Racing quadcopters land hard and slide on concrete, and each stands on four of these feet, which take 11 N apiece and are replaced when worn, by hand, with the pod above opened. The foot fits a slot of 12.2 x 3.2 mm in the pod's underside, which is 7.7 mm below the axis of the rotor tube; the slot's middle is 7.5 mm outboard of that axis. It is 5.5 mm deep, opens inside on ledges that fall away at 10° beyond both ends, with 2.7 mm free above, and a 1.2 mm web fills its upper 3 mm, 1.6 mm outboard of its middle. The floor is 22 mm below the tube's axis, and a landing should not turn the tube. 8,000 a year are needed.

A straight landing turns the tube only if the foot touches down to one side of it, so the fin leans inboard and its tip, rounded to 1 mm, stands right under the tube's axis. A hard slide can still turn it, since the drag acts 22 mm below the axis: at a friction of 0.4 that is 0.4 × 11 × 22 = 97 N mm a foot, or 0.39 N m for all four, and the one servo that holds their tilt stalls at 0.29 N m. A flat sole reaching 0.4 × 22 = 8.8 mm to both sides of the axis would withstand that, but with the tubes leaning a little it would touch down on one edge, and could turn them in a straight landing too. To hold the tubes in such a slide with this foot, the servo must stall above 0.39 N m.

The foot wears and must change quickly, so it snaps in. Two prongs 1.3 mm thick carry 0.5 mm hooks, cut back at 10° to match the ledges. To pass the slot each bends 0.4 mm over the 5.7 mm that stands above the fin, a strain of 1.5 × 1.3 × 0.4 / 5.7² = 2.4%; the slits run 1.5 mm deeper, but the fin beside them is too thick to bend much. Plain PA6 that has taken up its moisture bears that repeatedly, which is why it has no glass in it. With the pod open, the prongs can be squeezed from inside to let it go.

A notch straddles the slot's web, so the foot cannot go in back to front. The whole outline is one flat shape 3 mm thick with a 2.5 mm eye, and is moulded lying flat in a simple mould. Square edges would rub on the steel all the way out, so the mould parts at the middle of the thickness, and the edges have 0.5° of draft each way from there. The sizes above hold at the middle; at the two faces each edge stands back by only 1.5 × tan 0.5° = 0.01 mm.

The part in CadQuery (millimetres):

```python
"""Claw."""

from math import radians, tan
import cadquery as cq

AXIS_Z = 22
SWEEP = 7.5  # each rotor stands this far outboard of its tube
POD_GAP = 0.4
POD_BELLY = [(6.8, 6.2, 4), (6.9, 6.2, 7), (7.1, 6.3, 12), (7.3, 6.5, 18), (7.3, 6.8, 25), (7.3, 7, 31), (7.3, 7, 35), (7.3, 7, 36)]
BELLY_Z = -POD_GAP - POD_BELLY[-1][0]
CLAW_T = 3
CLAW_DRAFT = 0.5  # each way from the middle of the thickness, where the mould parts
CLAW_X0 = -2
CLAW_X1 = 15
CLAW_TIP_R = 1
CLAW_EYE, CLAW_EYE_D = (4, -13), 2.5
TONGUE_L, PRONG_W, PRONG_H, PRONG_SLIT, BARB, HOOK_ANGLE = 12, 1.3, 2.2, 1.1, 0.5, 10
KEY_X, KEY_T, KEY_H = SWEEP + 1.6, 1.2, 3  # a web across the socket lets the claw in one way round only
CLAW_SOCKET_H = 5.5
CLAW_PLAY = 0.2


def fin_section(z):
    """The fin, its tip under the tube's axis, at z from the middle of its thickness; y is up from that axis."""
    less = z * tan(radians(CLAW_DRAFT))
    r, tip, x1 = CLAW_TIP_R - less, CLAW_TIP_R - AXIS_Z, CLAW_X1 - less
    return (
        cq.Workplane("XY", origin=(0, 0, z))
        .moveTo(-r, tip)
        .lineTo(CLAW_X0 + less, BELLY_Z - less)
        .lineTo(x1, BELLY_Z - less)
        .lineTo(x1, BELLY_Z - 1 + less)
        .radiusArc((0.6 * r, tip - 0.8 * r), 40)
        .radiusArc((-r, tip), r)
        .close()
        .val()
    )


def claw_half():
    """Half the thickness, with its draft: the fin, two hooked prongs and the key's notch."""
    catch = BELLY_Z + CLAW_SOCKET_H + CLAW_PLAY
    top, hook = catch + PRONG_H, BARB * tan(radians(HOOK_ANGLE))
    half = cq.Workplane(obj=cq.Solid.makeLoft([fin_section(0), fin_section(CLAW_T / 2)]))

    # the tongue, rooted 1 deep in the fin
    tongue = (
        cq.Workplane("XY")
        .moveTo(SWEEP, (top + BELLY_Z - 1) / 2)
        .rect(TONGUE_L, top - BELLY_Z + 1)
        .extrude(CLAW_T / 2, taper=CLAW_DRAFT)
    )
    half = half.union(tongue)

    # the hooks, rooted in the tongue
    for s in (1, -1):
        x = SWEEP + s * TONGUE_L / 2
        points = [(x - s * BARB, catch + hook), (x + s * BARB, catch - hook), (x + s * BARB, catch + 0.5), (x, top), (x - s * BARB, top)]
        half = half.union(cq.Workplane("XY").polyline(points[::s]).close().extrude(CLAW_T / 2, taper=CLAW_DRAFT))

    # the eye, the prongs' slits and the key's notch
    openings = (
        cq.Workplane("XY")
        .moveTo(*CLAW_EYE)
        .circle(CLAW_EYE_D / 2)
        .pushPoints([(SWEEP + s * (TONGUE_L / 2 - PRONG_W - PRONG_SLIT / 2), top) for s in (1, -1)])
        .slot2D(2 * (top - BELLY_Z + 1.5), PRONG_SLIT, 90)
        .pushPoints([(KEY_X, top)])
        .slot2D(2 * (PRONG_H + KEY_H + 1), KEY_T + 2 * CLAW_PLAY, 90)
        .extrude(CLAW_T, taper=-CLAW_DRAFT)
    )
    return half.cut(openings)


result = claw_half().mirror("XY", union=True)
```
